A target rides along a beam on a small carriage, and this piece is the carriage's deck. Pupils should be able to look through it and see how the carriage grips the beam.

Sizes in mm from the deck's centre, x along the beam:
- The beam is 24 wide, with a recess 1.2 deep in each side. Four rings, 9.9 across, run in the recesses on M4 screws that hang from the deck at y ±16. Their spacing in x is free.
- The rings reach only 0.9 under the recess's lips, so the deck may add very little sideways play.
- On top, a bracket is bolted with four M4 screws at (±8, ±8), nuts below.
- A finger pushes with 1 N. Someone may also lift the whole model by the deck, 5.4 N.
- Room: 60 along the beam, 60 across.

10,000 a year.

Clear acrylic lets pupils see the rings and the beam below. Laser cutting suits a flat piece with eight round holes, and it needs no tool.

The ring screws sit at x ±12. That spacing steadies the carriage and gives their heads a little more room beside the bracket's screws at ±8. The plate is 33 x 41 mm, which leaves about 2.4 mm of acrylic outside each ring hole. The corners have a 4 mm radius, for small hands and against cracks.

The two sets of holes differ on purpose. The bracket's are 4.2, an easy fit for M4. The rings' are 4.1, because each 0.1 mm of hole can cost 0.1 mm of grip when screws on both sides lean outwards.

Thickness is 3 mm. Lifted by its middle, the plate bends with 5.4 x 32 / 4 = 43 N mm. The section through two holes has a modulus of 37 mm³, so the stress is about 1 MPa. The thickness is there for careless tightening of the screws.

The model, in build123d:

```python
"""Carriage plate."""

from build123d import *

PITCH = 8
HOLE = 4.2  # clears M4
GUIDE_HOLE = 4.1
PLATE_L, PLATE_W, PLATE_T, PLATE_R = 33, 41, 3, 4
GUIDE_X, GUIDE_Y = 12, 16


def carriage_plate_face():
    with BuildSketch() as face:
        RectangleRounded(PLATE_L, PLATE_W, PLATE_R)
        with GridLocations(2 * GUIDE_X, 2 * GUIDE_Y, 2, 2):
            Circle(GUIDE_HOLE / 2, mode=Mode.SUBTRACT)
        with GridLocations(2 * PITCH, 2 * PITCH, 2, 2):
            Circle(HOLE / 2, mode=Mode.SUBTRACT)
    return face.sketch


face = carriage_plate_face()
thickness = PLATE_T

with BuildPart() as part:
    extrude(face, thickness, dir=(0, 0, 1))

result = part.part
```
